Four pin joints in a wiper drive's crossed links rock back and forth with every stroke. Each needs a bearing that is never oiled again.

- Pin journal: 7.92 mm across and 9.9 mm long, between a link plate and a 13 mm collar.
- Host: an 11 mm reamed hole, in a 2.5 mm rod at two joints and a 4 mm lever arm at the other two. The flat round the hole is 14 mm wide on the rod.
- The link plate runs 5.5 mm off the host's face. The bearing keeps that distance, with 0.2 to 0.4 mm of end play in all.
- Load: 1,200 N across the pin when a blade is frozen, far less in normal wiping.
- The bearing stays fixed in its host.
- Splash water and road dust, -30 to +80 °C.
- One design for all four joints: 200,000 a year.

Oil for life suggests sintered bronze, whose pores hold it. Pressing and sintering also give the shape at this number without turning, and leave only the bore to be finished to size.

The 8 mm bore bears on the pin over the full 9.6 mm length, so a frozen blade loads it with 1,200 / (8 × 9.6) = 16 MPa.

The sleeve is 0.04 mm oversize for its 11 mm hole and is pressed in; its nose is chamfered to start straight. It is 4.2 mm long, enough to pass through the thicker host. Its wall is 1.5 mm, which the powder still fills evenly.

The flange doubles as the spacer. It is 14 mm across, to match the flat, and 5.4 mm thick, so it stops 0.1 mm short of the link plate. With 0.2 mm at the collar, the end play is 0.3 mm.

CAD program (CadQuery, mm):

```python
"""Link bush. Oiled bronze, which bears on the pin over its whole length. The flange's inner face lies on z = 0."""

import cadquery as cq

PIN_D = 8
LINK_BUSH_D, LINK_BUSH_RIM, LINK_BUSH_FLANGE, LINK_BUSH_SLEEVE = 11, 14, 5.5, 4.2
PIN_END_PLAY = 0.2
PRESS_FIT = 0.04

bore = PIN_D

seat_r, flange = (LINK_BUSH_D + PRESS_FIT) / 2, LINK_BUSH_FLANGE - PIN_END_PLAY / 2

result = (
    cq.Workplane("XZ")
    .polyline([
        (bore / 2, -flange),
        (LINK_BUSH_RIM / 2, -flange),
        (LINK_BUSH_RIM / 2, 0),
        (seat_r, 0),
        (seat_r, LINK_BUSH_SLEEVE - 0.2),
        (seat_r - 0.2, LINK_BUSH_SLEEVE - 0.2),
        (seat_r - 0.5, LINK_BUSH_SLEEVE),
        (bore / 2, LINK_BUSH_SLEEVE),
    ])
    .close()
    .revolve(360, (0, 0, 0), (0, 1, 0))
)
```
